Two battery packs sit side by side under a hatch that one thumb screw closes. The screw needs something firm to pull on, standing up between the packs.

All heights are from the top of the plastic boss on which the part stands.

- An M4 x 35 screw comes up through the boss and projects 9.5 mm above it. It has a nylon locking patch, and the post's foot is glued to the boss, so that the post doesn't turn with the thumb screw.
- The hatch's retaining washer lies at 42.0 mm while the hatch is unstrained. The hatch must be drawn down by about half a millimetre to press its foam seal.
- The thumb screw is M4; its tip reaches down to 35.5 mm.
- The packs leave 8.4 mm between them, or 7.8 mm when both lean inward.
- Pull: about 30 N. The hatch is opened at every battery change, for years.
- Need: 1,500 a year.

The pull is light, but the thread is used at every battery change. That rules out a thread in plastic; aluminium 6061-T6 holds it at little weight.

The post is 7 mm in diameter. This leaves 0.4 mm to each pack at worst, and 1.5 mm of wall around an M4 thread. At 41.5 mm long it ends 0.5 mm short of the unstrained hatch, so the screw, turned home, draws the hatch down by that much and then stops hard. The seal's squeeze doesn't depend on the user's hand.

Both ends are alike: M4, 12 mm deep, in a hole drilled 15 mm deep. The lower screw engages by 9.5 mm and the thumb screw, once home, by about 6.5 mm, and neither can bottom. It is sawn from round bar, then faced, drilled and tapped from each end, with 0.4 mm chamfers. It fits either way up.

The model, in build123d:

```python
"""Hatch post."""

from build123d import *

HATCH_POST_D = 7
HATCH_POST_L = 41.5
HATCH_POST_THREAD = 12
HATCH_POST_DRILL = 15
HATCH_POST_CHAMFER = 0.4
LOW = (Align.CENTER, Align.CENTER, Align.MIN)
HIGH = (Align.CENTER, Align.CENTER, Align.MAX)

with BuildPart() as post:
    Cylinder(HATCH_POST_D / 2, HATCH_POST_L, align=LOW)
    chamfer(post.edges().filter_by(GeomType.CIRCLE), HATCH_POST_CHAMFER)
    for end in (Pos(0, 0, HATCH_POST_L), Rot(180, 0, 0)):
        with Locations(end):  # M4
            Cylinder(2, HATCH_POST_THREAD, align=HIGH, mode=Mode.SUBTRACT)
            Cylinder(1.65, HATCH_POST_DRILL, align=HIGH, mode=Mode.SUBTRACT)

result = post.part
```
